This is the front wall of a suction box that a dredging robot pushes through sludge, 40 a year. It fits between two cheeks 590 mm apart. Its upper front surface is the datum: the top plate lies 252 mm above the floor, and a 10 mm thick lip meets the wall's lower edge 46 mm ahead and 34 mm up. Six 3 mm ribs support it from behind, centred 49.5, 128.5 and 209.5 mm to each side of the middle. All slurry enters through this wall, 100 m3/h, for a pump with an 80 mm eye that passes 20 mm solids. Suction reaches 0.5 bar. A rotor of 184 mm radius turns ahead, its axis 196 mm forward and 248 mm up.

The wall must guide sludge, screen it and clear the rotor. It stands upright from the top plate down to 150 mm, 12 mm behind the rotor, then curves forward at 170 mm radius through 43 degrees to the lip.

Fourteen slots along the lower edge are the screen. They are 18 mm wide, under the pump's 20 mm, and 23 mm high. Together they open 5,650 mm2 against the eye's 5,030 mm2, so the water passes at 4.9 m/s, which costs an estimated 3 m of head. At 42 mm pitch the ribs fit between them. The slots' tops are only 52 mm above the floor, which lets it draw in shallow water.

Over the widest 96 mm between ribs, 3 mm sheet sees about 26 MPa from suction. It is 316, laser cut flat with its slots, then rolled. Edges are brushed to 0.3 mm, except at the lip's weld.

The model, in FreeCAD:

```python
"""Blade face. The front of the suction box: face, cheeks, top and back are welded tight from outside, and the skid is its floor.
x points backward and is -713 at the datum, the upper front surface; y is the height above the floor; z runs across, from the middle."""

import FreeCAD as App
import Part
from FreeCAD import Vector
from math import cos, degrees, radians, sin

SIDES = (-1, 1)
EDGE_BREAK = 0.3  # brushed onto the cut edges of sheet that is too large for the tumbler; with edge=0 such a piece is as it was cut


def polar(radius, angle, centre=(0, 0)):
    return centre[0] + radius * cos(radians(angle)), centre[1] + radius * sin(radians(angle))


BLADE_U = 300
BLADE_X = -713
BLADE_TOP = 252
FACE_T, FACE_R, FACE_KNEE, FACE_SWEEP = 3, 170, 150, 43
CHEEK_T = 5
FACE_U = BLADE_U - CHEEK_T
FACE_CENTRE = (BLADE_X - FACE_R, FACE_KNEE)
FACE_EDGE = polar(FACE_R, -FACE_SWEEP, FACE_CENTRE)
SLOT_US, SLOT_L, SLOT_W = [21 + 42 * k for k in range(7)], 23, 18  # the pump passes 20


def break_edges(shape, thickness, size, root=None):
    """Both rims of every cut through a sheet. root: the line of a corner weld, along which it stays square."""
    if not size:
        return shape
    cuts = [face for face in shape.Faces if any(abs(e.Length - thickness) < 0.03 for e in face.Edges)]
    rims = [e for face in cuts for e in face.Edges if abs(e.Length - thickness) >= 0.03]
    if root is not None:
        position, direction = root
        rims = [e for e in rims if (e.CenterOfMass - position).cross(direction).Length > 0.03]
    return shape.makeChamfer(size, rims)


edge = EDGE_BREAK


def across(angle, y):
    rotation = App.Rotation(Vector(*polar(1, 90 - angle), 0), Vector(0, 0, 1), Vector(*polar(1, -angle), 0))
    return App.Placement(Vector(*polar(FACE_R, -angle, FACE_CENTRE), y), rotation)


def face_arc(radius):
    return Part.Arc(*[Vector(*polar(radius, angle, FACE_CENTRE), -FACE_U) for angle in (-FACE_SWEEP, -FACE_SWEEP / 2, 0)]).toShape()


inner = face_arc(FACE_R)
outer = face_arc(FACE_R + FACE_T)
upper = Part.makePolygon([
    Vector(BLADE_X, FACE_KNEE, -FACE_U),
    Vector(BLADE_X, BLADE_TOP, -FACE_U),
    Vector(BLADE_X + FACE_T, BLADE_TOP, -FACE_U),
    Vector(BLADE_X + FACE_T, FACE_KNEE, -FACE_U),
])
lower = Part.makeLine(
    Vector(*polar(FACE_R + FACE_T, -FACE_SWEEP, FACE_CENTRE), -FACE_U),
    Vector(*FACE_EDGE, -FACE_U),
)
profile = Part.Wire([inner, *upper.Edges, outer, lower])
part = Part.Face(profile).extrude(Vector(0, 0, 2 * FACE_U))

slot = Part.makeBox(2 * SLOT_L, SLOT_W, 4 * FACE_T, Vector(-2 * SLOT_L, -SLOT_W / 2, -2 * FACE_T))
slot = slot.makeFillet(5, [e for e in slot.Edges if abs(e.CenterOfMass.z) < 0.01])
slot_angle = FACE_SWEEP - degrees(SLOT_L / FACE_R)
part = part.cut([slot.transformed(across(slot_angle, side * u).toMatrix()) for side in SIDES for u in SLOT_US])

part = break_edges(part, FACE_T, edge, (Vector(*FACE_EDGE, 0), Vector(0, 0, 1)))

result = part
Part.show(result)
```
